This plate is the lower half of the clamp that holds four arms to a camera drone's body. Datum: body centre, X forward, Y left. 200 a year.

- Arms: 14 mm wide, 51 degrees off the X axis. M3 bolts at radii 56 and 102 mm; 5 x 12 mm locating pins at radius 47, standing 8 mm proud.
- Load: 55 N up at radius 218 on each arm.
- Body columns: M3 screws at x ±36 and ±96, y ±23.
- Electronics below: M3 press nuts with 4.2 mm shanks on a 30.5 mm square.
- Twelve 2.5 mm motor wires come down on each side, within x ±12 and y 23 to 42. Supply and signal wires pass near x ±29.
- A camera 20 mm wide rises through the plane from x = 76 forward, and needs 3 mm of room at each side.
- Two 18 mm capacitors lie side by side beneath, tied at x = -67.

The arm acts as a lever on the outer bolt: 55 x 116 / 46 = 139 N presses its root down on this plate, and 139 + 55 = 194 N pulls up at that bolt. The plate has to reach and hold the bolt, so it runs out along each arm as a 16 mm wide ear to radius 111.

It is routed from 4 mm phenolic laminate, because everything on it is an outline or a hole. The 4 mm also gives the 12 mm pins their seat and leaves the required 8 mm standing; they are glued in 5.05 mm holes.

Two 34 x 22 mm openings take the motor wires and leave 3.9 mm of plate beside the press-nut holes. Two 12 x 28 mm openings take supply and signals. The nose has a 26 mm wide notch back to x = 72 for the camera. Two 3.2 mm holes at y ±18.5 pass the capacitors' tie. All inside corners are rounded for the cutter.

The model, in CadQuery:

```python
"""Middle plate."""

import math
import cadquery as cq

M3_CLEAR = 3.2
SIDES = (1, -1)
CORNERS = [(1, 1), (1, -1), (-1, 1), (-1, -1)]  # front left, front right, rear left, rear right
PLATE_T = 4
ARM_ANGLE = 51
ARM_ROOT_R = 47
ROOT_BOLT_R, ARM_BOLT_R = 56, 102
ROOT_PIN_D = 5
ROOT_PIN_PLAY = 0.05
PRESS_NUT_HOLE = 4.2
EAR_R, EAR_W = 111, 16
BODY_END = 101
BODY_HALF = 28
MIDDLE_HALF = 52
POST_X, POST_Y = (96, 36, -36, -96), 23
POSTS = [(x, side * POST_Y) for x in POST_X for side in SIDES]
STACK_PITCH = 30.5
STACK = [(x * STACK_PITCH / 2, y * STACK_PITCH / 2) for x, y in CORNERS]
CAN_D = 18
CAN_TIE_X = -67
PILOT_W = 20
CHEEK_T = 3
TIE_T = 1


def polar(radius, angle, aside=0.0):
    """A point at a radius along a direction, and so far to the left of it."""
    c, s = math.cos(math.radians(angle)), math.sin(math.radians(angle))
    return radius * c - aside * s, radius * s + aside * c


def outline(corners):
    """A closed wire from corners (x, y, radius)."""
    turns = []
    for before, (x, y, radius), after in zip(corners[-1:] + corners[:-1], corners, corners[1:] + corners[:1]):
        here = cq.Vector(x, y)
        a, b = (cq.Vector(*before[:2]) - here).normalized(), (cq.Vector(*after[:2]) - here).normalized()
        half = math.acos(a.dot(b)) / 2
        start = here + a * (radius / math.tan(half))
        middle = here + (a + b).normalized() * (radius * (1 / math.sin(half) - 1))
        end = here + b * (radius / math.tan(half))
        turns.append((start, middle, end))
    wire = cq.Workplane("XY").moveTo(turns[-1][2].x, turns[-1][2].y)
    for start, middle, end in turns:
        wire = wire.lineTo(start.x, start.y).threePointArc((middle.x, middle.y), (end.x, end.y))
    return wire.close()


def both_sides(left):
    """The left side's corners, nose to tail, and their mirror image."""
    return left + [(x, -y, r) for x, y, r in reversed(left)]


def both_ends(front):
    return front + [(-x, y, r) for x, y, r in reversed(front)]


def paired(points):
    return [(x, side * y) for x, y in points for side in SIDES]


def ear():
    return [(*polar(EAR_R, ARM_ANGLE, -EAR_W / 2), 5), (*polar(EAR_R, ARM_ANGLE, EAR_W / 2), 5)]


def on_arms(radius):
    x, y = polar(radius, ARM_ANGLE)
    return [(sx * x, sy * y) for sx, sy in CORNERS]


def windows(points, length, width, radius):
    """Cutters for openings with rounded corners."""
    return cq.Workplane("XY").pushPoints(points).rect(length, width).extrude(PLATE_T).edges("|Z").fillet(radius)


ARM_BOLTS = on_arms(ARM_BOLT_R)
ROOT_BOLTS = on_arms(ROOT_BOLT_R)  # they go in from below
ROOT_PINS = on_arms(ARM_ROOT_R)

notch = [(72, PILOT_W / 2 + CHEEK_T, 4), (BODY_END, PILOT_W / 2 + CHEEK_T, 3)]
quarter = [(BODY_END, BODY_HALF, 5), (60, BODY_HALF, 12), (*polar(70, ARM_ANGLE, -EAR_W / 2), 10), *ear(), (polar(60, ARM_ANGLE, EAR_W / 2)[0], MIDDLE_HALF, 10)]
plate = (
    outline(both_sides(notch + both_ends(quarter)))
    .extrude(PLATE_T)
    .faces(">Z")
    .workplane(origin=(0, 0, 0))
    .pushPoints(ARM_BOLTS + ROOT_BOLTS + POSTS)
    .hole(M3_CLEAR)
    .pushPoints(STACK)  # press nuts make studs of the stack's screws
    .hole(PRESS_NUT_HOLE)
    .pushPoints(ROOT_PINS)
    .hole(ROOT_PIN_D + ROOT_PIN_PLAY)
    .cut(windows(paired([(0, 32)]), 34, 22, 4))  # ways for the phase wires
    .cut(windows([(29, 0), (-29, 0)], 12, 28, 4))  # ways for supply and signal wires
    .pushPoints(paired([(CAN_TIE_X, CAN_D + TIE_T / 2)]))  # for the capacitors' tie
    .hole(M3_CLEAR)
)

result = plate
```
